- Seat for one half of a 68 x 35 mm battery on an open metal frame; a second one carries the other half.
- Datum: middle of the frame's side rib, mm. The rib is 4.8 wide and runs along y.
- Two arms, also 4.8 wide, leave it from (0, ±3.5) to (21.25, ±10).
- Hexagonal posts, 4.6 over corners, stand on the rib at y ±20.25.
- Nuts 1 high and 4.6 over corners may sit at the arms' ends; the battery is slid in over them by hand and mustn't catch.
- The lid presses the battery down with 20 N in all, and it must not creep out while the robot shakes.
- 20 a year.

The battery has to be gripped and also lifted over the nuts. Rubber does both: 1.5 mm self-adhesive EPDM sheet, laser-cut, holds the pack 0.5 mm above the 1 mm nuts before the rubber settles. About 10 N presses on each liner, spread over some 280 mm², so it hardly sinks.

The outline follows the metal under it. A strip 32 long lies on the rib and two arms branch off along the frame's arms. All are 4.4 wide, which leaves 0.2 mm of metal at each edge, so a slightly crooked liner doesn't overhang and peel. The strip ends nearly 2 mm before the posts, and the arms stop 0.9 mm short of the nuts. The outline is symmetrical, so turning it half round suits the opposite rib.

The part in build123d (millimetres):

```python
"""Battery liner. Rubber on one side rib and wing of the chassis: it grips the battery, and carries it over the nuts at the open end"""

import math
from build123d import *

SERVO_W = 28.5
BRACKET_T = 5
SIDE_X = (SERVO_W + BRACKET_T) / 2
CAGE_X = 38
CAGE_END = 10
WING_ROOT = 3.5
PAD = (70, 16)
LINER_T = 1.5
LINER_W = 4.4
LINER_L = 32
SIDES = (-1, 1)


def strut(a, b, width):
    """Adds a rib with round ends to the open sketch."""
    middle = (Vector(a) + Vector(b)) / 2
    with Locations(middle):
        SlotCenterToCenter(math.dist(a, b), width, rotation=math.degrees(math.atan2(b[1] - a[1], b[0] - a[0])))


def inside_corners(sketch):
    """The corners at which a flat outline turns into its material."""
    face, found = sketch.face(), []
    for corner in face.vertices():
        at = Vector(corner)
        ways = [way * (edge % end) for edge in face.edges() for end, way in ((0, 1), (1, -1)) if (edge @ end - at).length < 1e-4]
        between = ways[0] + ways[1]
        if between.length > 0.2 and not face.is_inside(at + between.normalized() * 0.05):
            found.append(corner)
    return found


reach = (PAD[0] / 2 - LINER_W / 2 - SIDE_X) / (CAGE_X - SIDE_X)
with BuildPart() as liner:
    with BuildSketch() as plan:
        SlotOverall(LINER_L, LINER_W, rotation=90)
        for t in SIDES:
            strut((0, t * WING_ROOT), (reach * (CAGE_X - SIDE_X), t * (WING_ROOT + reach * (CAGE_END - WING_ROOT))), LINER_W)
        fillet(inside_corners(plan), 1)
    extrude(amount=LINER_T)

result = liner.part
```
